The yoke carries a drone's camera between two pivots and turns with it in roll.

Datum: the middle of the pitch axis. Behind means away from the lens.

- Camera: 36.6 mm wide, about 65 g. It sweeps a radius of 24.8 mm about the pitch axis.
- Left: pitch motor, 17.9 mm across, 18.35 to 23.35 mm out. Three lugs, 1.6 mm wide and reaching 9.5 mm from the axis, start 22.05 mm out: one straight ahead, two 55° either side of straight back. They set its depth and angle.
- Right: bearing of 18 mm, 19.25 to 23.25 mm out.
- Covers, 20.4 mm across, close both ends at 24.7 mm. Each has a tail, about 13.4 mm wide, that runs back over the arm to 20 mm behind the axis.
- Roll motor: face 30 mm behind, with a pilot of 8 mm and three M1.6 threads on a 6.2 mm radius.
- Cables up to 0.8 mm thick run from the roll axis to both ends, clear of the camera.
- A hard landing puts 6.4 N on it, any direction.
- 4,000 a year, outdoors.

Both pivots must share one axis, or the camera binds and the picture jerks. A one-piece aluminium die casting keeps them together, and both 18.02 mm seats are reamed in line after casting. Paint protects the rest.

The yoke is a U, 13.4 mm high, with eyes 20.6 mm across. The arms stand 19 mm from the middle, which leaves about 0.7 mm beside the camera. The back's inner face is 27 mm behind the axis, 2.2 mm clear of the camera's sweep.

Strength is no problem. A sideways 6.4 N at 27 mm bends the slanted corner, about 3.2 mm thick, to some 8 MPa. Stiffness and the seats set the sizes.

Three pockets in the left eye take the motor's lugs, so it goes in only one way. A groove, 0.9 mm deep and 2.4 mm wide, runs round the inside for the cables, and a notch lets the camera's cable through the right eye. The gap opens toward the front, for draft.

The part in CadQuery (millimetres):

```python
"""Yoke."""

import math
import cadquery as cq

SIDE_DRAFT = 0.3
DRAFT = 1.0
CAMERA = ((10, -17.6, 4), (18.3, -8.8, 4), (18.3, 8.8, 4), (10, 17.6, 4))
END_D, END_BORE, END_IN, END_OUT, YOKE_IN, YOKE_BACK, YOKE_H = 20.6, 18.02, 19, 24.7, 27, 30, 13.4
MOTOR_PILOT = 8
MOTOR_SCREWS = 6.2
STATOR_LUGS = (-90, 35, 145)
STATOR_LUG = (9.5, 1.6, 3.7)
CAMERA_SIDE = CAMERA[1][0] + 0.05
YOKE_GROOVE = (0.9, 2.4)


def polar(r, angle):
    return r * math.cos(math.radians(angle)), r * math.sin(math.radians(angle))


def both(half):
    return [*half, *((-x, y) for x, y in half[::-1])]


def grow(corners, distance):
    """A counterclockwise polygon with its sides moved out by distance."""
    points, grown = [cq.Vector(x, y, 0) for x, y in corners], []
    for k, point in enumerate(points):
        u = (point - points[k - 1]).normalized()
        v = (points[(k + 1) % len(points)] - point).normalized()
        step = distance / (1 + u.dot(v))
        grown.append((point.x + (u.y + v.y) * step, point.y - (u.x + v.x) * step))
    return grown


def plan_view(corners, half_height, r):
    """A plan (x, y) drawn to both sides of z = 0, with its back corners rounded."""
    return (
        cq.Workplane("XY")
        .polyline(corners)
        .close()
        .extrude(half_height, both=True)
        .edges("|Z")
        .filter(lambda e: e.Center().y > 15)
        .fillet(r)
    )


def across(corners):
    """A side view (y, z) drawn from x = -30 to 30."""
    return cq.Workplane("YZ").polyline(corners).close().extrude(30, both=True)


def countersink():
    """For an M1.6 countersunk screw that goes in along y."""
    return (
        cq.Workplane("XY")
        .polyline([(0, -1), (1.55, -1), (1.55, 0), (0.9, 0.65), (0.9, 4), (0, 4)])
        .close()
        .revolve(360, (0, 0, 0), (0, 1, 0))
    )


def rotor_spots():
    return [polar(MOTOR_SCREWS, a) for a in (-90, 30, 150)]


def yoke_gap():
    """The room between the yoke's arms, about the pitch axis, and the groove in which the cables lie clear of the camera; both open to the front for draft."""
    plan = both([(END_IN + 0.5, -25), (END_IN + 0.05, 11), (END_IN - 0.05, 19.6), (10.6, YOKE_IN)])
    deep, wide = YOKE_GROOVE
    groove = plan_view(grow(plan, deep), 5, 3 + deep).intersect(
        across([(-26, -wide / 2 - 0.9), (YOKE_BACK, -wide / 2), (YOKE_BACK, wide / 2), (-26, wide / 2 + 0.9)])
    )
    return plan_view(plan, 15, 3).union(groove)


def yoke_notch():
    """For the camera's cable."""
    return (
        cq.Workplane("YZ", origin=(-30, 10.1, 0))
        .sketch()
        .rect(6.2, 4.4)
        .vertices()
        .fillet(0.8)
        .finalize()
        .extrude(15, taper=DRAFT)
    )


def pitch_pocket(angle, gap=0.05):
    """A pocket for one of the three lugs that set the pitch motor's depth, squareness and zero."""
    reach, wide, foot = STATOR_LUG
    return (
        cq.Workplane(cq.Plane(origin=(CAMERA_SIDE, 0, 0), xDir=(0, 0, -1), normal=(1, 0, 0)))
        .transformed(rotate=(0, 0, angle), offset=(0, 0, foot))
        .moveTo((8 + reach + gap) / 2, 0)
        .rect(reach + gap - 8, wide + 2 * gap)
        .extrude(7 - foot)
    )


h = YOKE_H / 2
yoke = plan_view(both([(END_OUT - 0.3, 0), (END_OUT - 0.7, 20.6), (12, YOKE_BACK)]), 10, 3)
yoke = yoke.intersect(
    across([
        (0, -h - SIDE_DRAFT),
        (YOKE_BACK + 1, SIDE_DRAFT - h),
        (YOKE_BACK + 1, h - SIDE_DRAFT),
        (0, h + SIDE_DRAFT),
    ])
)
yoke = yoke.union(cq.Workplane("YZ", origin=(-END_OUT, 0, 0)).circle(END_D / 2).extrude(2 * END_OUT))
yoke = yoke.union(cq.Workplane("XZ", origin=(0, YOKE_BACK, 0)).circle(10).extrude(YOKE_BACK - YOKE_IN + 1))

yoke = yoke.cut(yoke_gap()).cut(yoke_notch())
for angle in STATOR_LUGS:
    yoke = yoke.cut(pitch_pocket(angle))

yoke = yoke.cut(cq.Workplane("YZ", origin=(-30, 0, 0)).circle(END_BORE / 2).extrude(60))
yoke = yoke.cut(cq.Workplane("XZ", origin=(0, 35, 0)).circle((MOTOR_PILOT + 0.1) / 2).extrude(15))
for x, z in rotor_spots():
    yoke = yoke.cut(countersink().translate((x, YOKE_IN, z)))

result = yoke
```
